- The driver's half of a truck's tiller head. It closes on a front half at the middle plane.
- Datum: the middle plane and the lower grips' axis; x across, z up.
- Arm: 90 x 50 mm tube from below, up to z 18. A steel bar through it carries the lower grips and has M5 threads at x ±25.
- Grips: 25 mm tubes enter at z 0 from x ±106 and at z 127 from x ±36. At x ±120 the lower ones and the steel bar inside them have 4.6 mm cross holes, for the screws to the front half.
- Thumb throttles on the upper grips: a 2.5 mm lead from each enters the head's side in the middle plane, at z 110.
- Front half: screw posts at (±120, 0) and (±28, 100).
- Keypad: 50 x 66 mm, stuck on at z 60, with a flat tail to pass inside.
- Safety button on top, 86 x 56 mm: it tips on two 3 mm pins, 18 behind the plane at z 163. At rest its rear rim lies at z 158. Its 16 mm square switch stands in the middle.
- A circuit board fills the space behind the keypad.
- Knocks and daily handling; 150 a year.

This half has to locate grips, arm, button and front shell at once. Moulding puts all those seats in one piece, which I value above the tool that 150 a year hardly fills. PC-ABS takes knocks well.

The form is a crescent 330 mm across with a centre column 88 mm wide for keypad and switch. Walls are 3 mm thick and the draft is 3 degrees from the middle plane, so the shell leaves the mould in one direction. It is gated at one tip.

Two 16 mm posts rest on the arm's rear face and pass M5 screws to the steel bar. Four 12 mm posts take the screws to the front half, with heads sunk in counterbores. Thin saddles inside steady the lower grips, while the steel bar carries them. The upper grips sit in holes in the column's sides.

Two 3 mm ribs rise above the column for the button. Their 3.2 mm pin holes run across the mould's opening, so they are drilled afterwards, in line. A slot 20 x 4 mm lets the keypad's tail in.

The model, in CadQuery:

```python
"""Head rear shell. z counts from the tiller's pivot, 274 below the lower grips' axis; y runs from the middle plane toward the driver."""

import math
import cadquery as cq

X, Y = cq.Vector(1, 0, 0), cq.Vector(0, 1, 0)
SIDES = (-1, 1)
CLEAR = {3: 3.4, 4: 4.5, 5: 5.5, 6: 6.6, 8: 9, 10: 11, 12: 13.5, 16: 17.5}  # ISO 273 clearance holes
SHELL = 3  # wall
TILLER_W = 90
TILLER_DEEP = 50
HEAD_ROWS = [(0, 231, 350, 64), (33, 232, 344, 63), (66, 235, 326, 60), (99, 240, 307, 54), (132, 247, 297, 46), (165, 256, 293, 37)]  # x, low, top, depth
COLUMN_HALF, COLUMN_DEEP, COLUMN_LOW, COLUMN_TOP = 44, 66, 288, 426
GRIP_LOW = 274
GRIP_TOP = 401
GRIP_D = 25
GRIP_STARTS = (106, 36)
GRIP_SCREW_X = 120
DRAFT = 3  # of the mouldings
HEAD_ARM_SCREWS = [(s * 25, GRIP_LOW) for s in SIDES]
HEAD_SCREWS = [(s * x, z, seat) for s in SIDES for x, z, seat in ((GRIP_SCREW_X, GRIP_LOW, 17), (28, 374, 12))]
BELLY_LOW = 6
THROTTLE_LEAD_Z = 384
BELLY_HINGE, BELLY_PIN, BELLY_RIB_X, BELLY_RIB_T = (18, 11), 3, 28, 3  # the cap turns on two pins and presses the plunger


def toward_driver(z=0):
    """A workplane on the parting at y = 0 that faces the driver, with z upward."""
    return cq.Workplane(cq.Plane(origin=(0, 0, z), xDir=(-1, 0, 0), normal=(0, 1, 0)))


def contour(outline, points):
    """Lines and arcs through corners (x, y) or (x, y, radius), drawn on a workplane."""
    spots = [cq.Vector(p[0], p[1]) for p in points]
    for k, p in enumerate(points):
        here, radius = spots[k], p[2] if len(p) > 2 else 0
        go = outline.lineTo if k else outline.moveTo
        if not radius:
            outline = go(here.x, here.y)
            continue
        back, on = (spots[k - 1] - here).normalized(), (spots[(k + 1) % len(spots)] - here).normalized()
        half = back.getAngle(on) / 2
        reach = radius / math.tan(half)
        first, last = here + back * reach, here + on * reach
        middle = here + (back + on).normalized() * (radius / math.sin(half) - radius)
        outline = go(first.x, first.y).threePointArc((middle.x, middle.y), (last.x, last.y))
    return outline.close()


def both_sides(points):
    """A right half, closed by its mirror image."""
    return points + [(-p[0], *p[1:]) for p in reversed(points) if p[0]]


def drill(d, points, way, depth):
    return cq.Workplane().newObject([cq.Solid.makeCylinder(d / 2, depth, cq.Vector(*p), way) for p in points])


def posts(d, points, way, length, draft=1):
    """Moulded pegs that widen from the given points on."""
    wide = d / 2 + length * math.tan(math.radians(draft))
    return cq.Workplane().newObject([cq.Solid.makeCone(d / 2, wide, length, cq.Vector(*p), way) for p in points])


def head_form(wall=0):
    """Half of the tiller head's crescent and centre column, about the pivot; with wall, the room inside."""
    rows, lean, sections = both_sides(HEAD_ROWS[::-1]), math.tan(math.radians(DRAFT)), []
    for k, (x, low, top, deep) in enumerate(rows):
        before, after = rows[max(k - 1, 0)], rows[min(k + 1, len(rows) - 1)]
        low, top, y = low + wall, top - wall * math.hypot(1, (after[2] - before[2]) / (after[0] - before[0])), deep / 2 - wall
        section = contour(
            cq.Workplane("YZ", origin=(x, 0, 0)),
            [(0, low), (y, low + y * lean, 15 - wall), (y, top - y * lean, 15 - wall), (0, top)],
        )
        sections.append(section.val())
    half, top = COLUMN_HALF - wall, COLUMN_TOP - wall
    column = (
        contour(toward_driver(), [(x, z, 12 - wall) for x, z in ((-half, COLUMN_LOW), (half, COLUMN_LOW), (half, top), (-half, top))])
        .extrude(COLUMN_DEEP / 2 - wall, taper=DRAFT)
        .faces(">Y")
        .edges()
        .fillet(9 - wall)
    )
    end = rows[0][0] - wall
    ends = cq.Workplane("XY").polyline(both_sides([(end, 0), (end - 40 * lean, 40)])).close().extrude(COLUMN_TOP)
    return cq.Workplane(obj=cq.Solid.makeLoft(sections)).intersect(ends).union(column)


def belly_rib():
    """It carries the belly button's pin; the cap's rear rim rests on its step."""
    (y, z), step = BELLY_HINGE, BELLY_LOW - 0.05
    sides = (
        cq.Workplane("XY", origin=(0, 0, -4))
        .polyline(both_sides([(BELLY_RIB_T / 2, 0), (BELLY_RIB_T / 2 - 0.3, 28)]))
        .close()
        .extrude(24)
    )
    return (
        contour(cq.Workplane("YZ"), [(0, -2), (26, -3), (27, step - 0.05), (y + 4, step + 0.05), (y + 4, z + 4, 3.5), (0, z + 4.5)])
        .extrude(BELLY_RIB_T / 2, both=True)
        .intersect(sides)
    )


lean = TILLER_DEEP / 2 * math.tan(math.radians(DRAFT))

inside = (
    head_form(SHELL)
    .cut(posts(16, [(x, TILLER_DEEP / 2, z) for x, z in HEAD_ARM_SCREWS], Y, 9))
    .cut(posts(12, [(x, 0, z) for x, z, _ in HEAD_SCREWS], Y, COLUMN_DEEP / 2))
)
for x in (s * (GRIP_STARTS[0] + 3) for s in SIDES):  # saddles for the grips
    inside = inside.cut(
        cq.Workplane("XY", origin=(0, 0, 230))
        .polyline([(x - 0.8, 0), (x + 0.8, 0), (x + 1.3, 28), (x - 1.3, 28)])
        .close()
        .extrude(90)
    )

shell = head_form()
for s in SIDES:
    shell = shell.union(belly_rib().translate((s * (BELLY_RIB_X + BELLY_RIB_T / 2), 0, COLUMN_TOP)))
shell = shell.cut(inside)

# counterbores
shell = shell.cut(posts(11, [(x, TILLER_DEEP / 2 + 4, z) for x, z in HEAD_ARM_SCREWS], Y, 6))
for x, z, y in HEAD_SCREWS:
    shell = shell.cut(posts(8.6, [(x, y, z)], Y, COLUMN_DEEP / 2 + 1 - y))

socket = TILLER_W / 2 + 0.3
shell = shell.cut(
    contour(cq.Workplane("XY", origin=(0, 0, 220)), both_sides([(socket + lean, 0), (socket, TILLER_DEEP / 2, 5.5)])).extrude(30)
)  # the arm comes in
for s in SIDES:
    shell = (
        shell.cut(drill(GRIP_D + 0.02, [(s * (GRIP_STARTS[0] - 1), 0, GRIP_LOW)], X * s, 65))
        .cut(drill(GRIP_D + 0.1, [(s * (GRIP_STARTS[1] - 1), 0, GRIP_TOP)], X * s, 20))
        .cut(drill(4, [(s * 36, 0, THROTTLE_LEAD_Z)], X * s, 12))
    )
shell = shell.cut(toward_driver(COLUMN_TOP - 2).rect(2 * 8.6, 8).extrude(8.2, taper=DRAFT))  # belly switch
shell = shell.cut(drill(CLEAR[5], [(x, 0, z) for x, z in HEAD_ARM_SCREWS], Y, 40))
shell = shell.cut(posts(4.5, [(x, y + 1, z) for x, z, y in HEAD_SCREWS], Y * -1, 20, 0.6))
shell = shell.cut(cq.Workplane("XY").box(20, 12, 4).translate((0, 34, 306)))  # the keypad's tail
shell = shell.cut(drill(BELLY_PIN + 0.2, [(-COLUMN_HALF, BELLY_HINGE[0], COLUMN_TOP + BELLY_HINGE[1])], X, 2 * COLUMN_HALF))

result = shell
```
